- Datum: underside of a screw jack's foot, on the lift axis; mm, up positive.
- Job: carry 25 kN, pushing or pulling, from a top plate to a turning bronze nut. It rises without turning and must hold its load with the drive released.
- Nut: Tr30x6, bore 24, thread from 28.5 to 79. Below it the way is clear to Ø34, and Ø35 through the foot.
- Guide bush: bore 30.2, up to 99.
- Top plate: M20x1.5 through its 30 height, underside travelling from 99 to 170. Two M8 cup-point screws press inward 10 above its underside.
- Upper end of travel: the screw itself must stop against the nut's lower end.
- Room below the foot: 60.
- Thread torque 66 Nm; vertical play 0.4 at most.
- Greased; 1,000 a year.

From the nut's lower end to the raised plate is 170 − 28.5 = 141.5 mm, and that sets the length between stop collar and shoulder. The screw is C45, turned and threaded from one bar.

A single-start 6 mm pitch has a lead angle of 4.05°, which holds if friction is above 0.068. The thread groove is cut 0.2 mm wider than the nut's thread, and that is the play. The 23 mm root carries 25,000/415 = 60 MPa.

The collar is 33.5 mm across, so it passes the foot and rises to the nut. Because it is solid with the screw, the screw goes in from below. A 22.8 mm neck above it gives the threading tool its run-out. Lowered, the tail hangs 50 mm under the foot.

The stub starts with 14 mm of plain 17.6 mm neck, where the cup points can bite without harming thread. In pull it sees 25,000/243 = 103 MPa, before tightening.

The part in CadQuery (millimetres):

```python
"""Lifting screw, upright; z = 0 is the top of its stop collar, not the underside of the foot."""

from math import radians, tan
import cadquery as cq

EDGE = 0.5  # chamfer of turned edges
SCREW_D, SCREW_PITCH, SCREW_FLANK = 30, 6, 15
CREST_ROOM = 0.5
THREAD_PLAY = 0.2  # along the axis, taken off the screw
PITCH_D = SCREW_D - SCREW_PITCH / 2
NUT_BORE = SCREW_D - SCREW_PITCH
SCREW_ROOT = NUT_BORE - 2 * CREST_ROOM
LEAD_IN = 2
THREAD_L = 141.5
STOP_D, STOP_T, RUNOUT_D, RUNOUT_W = 33.5, 7.5, 22.8, 6
STUB_M, STUB_PITCH, STUB_L = 20, 1.5, 28.5
STUB_NECK_D, STUB_NECK_L = 17.6, 14  # plain, for the cup points


def boss(d, z0, z1):
    return cq.Workplane("XY", origin=(0, 0, z0)).circle(d / 2).extrude(z1 - z0)


def thread_groove(root_d, open_d, pitch_d, width, flank, lead):
    """One right-hand turn of a thread's groove, `width` wide at its pitch diameter; it starts on +x at z = 0."""
    way = 1 if open_d > root_d else -1
    half = lambda d: width / 2 + way * (d - pitch_d) / 2 * tan(radians(flank))
    helix = cq.Wire.makeHelix(lead, lead, pitch_d / 2)
    return (
        cq.Workplane("XZ")
        .polyline([
            (root_d / 2, -half(root_d)),
            (open_d / 2, -half(open_d)),
            (open_d / 2, half(open_d)),
            (root_d / 2, half(root_d)),
        ])
        .close()
        .sweep(cq.Workplane(obj=helix), isFrenet=True)
    )


def cut_thread(body, groove, z, lead, turns):
    for turn in turns:
        body = body.cut(groove.translate((0, 0, z + turn * lead)))
    return body


groove = thread_groove(SCREW_ROOT, SCREW_D + EDGE, PITCH_D, SCREW_PITCH / 2 + THREAD_PLAY, SCREW_FLANK, SCREW_PITCH)

screw = boss(SCREW_D, RUNOUT_W, THREAD_L).edges(">Z").chamfer(EDGE).edges("<Z").chamfer(LEAD_IN)
screw = cut_thread(screw, groove, 0, SCREW_PITCH, range(round(THREAD_L / SCREW_PITCH)))

stop = boss(STOP_D, -STOP_T, 0).edges("%CIRCLE").chamfer(EDGE)
stub = boss(STUB_M, THREAD_L + STUB_NECK_L, THREAD_L + STUB_L).edges(">Z").chamfer(STUB_PITCH)

result = (
    screw
    .union(boss(RUNOUT_D, 0, RUNOUT_W))
    .union(stop)
    .union(boss(STUB_NECK_D, THREAD_L, THREAD_L + STUB_NECK_L))
    .union(stub)
)
```
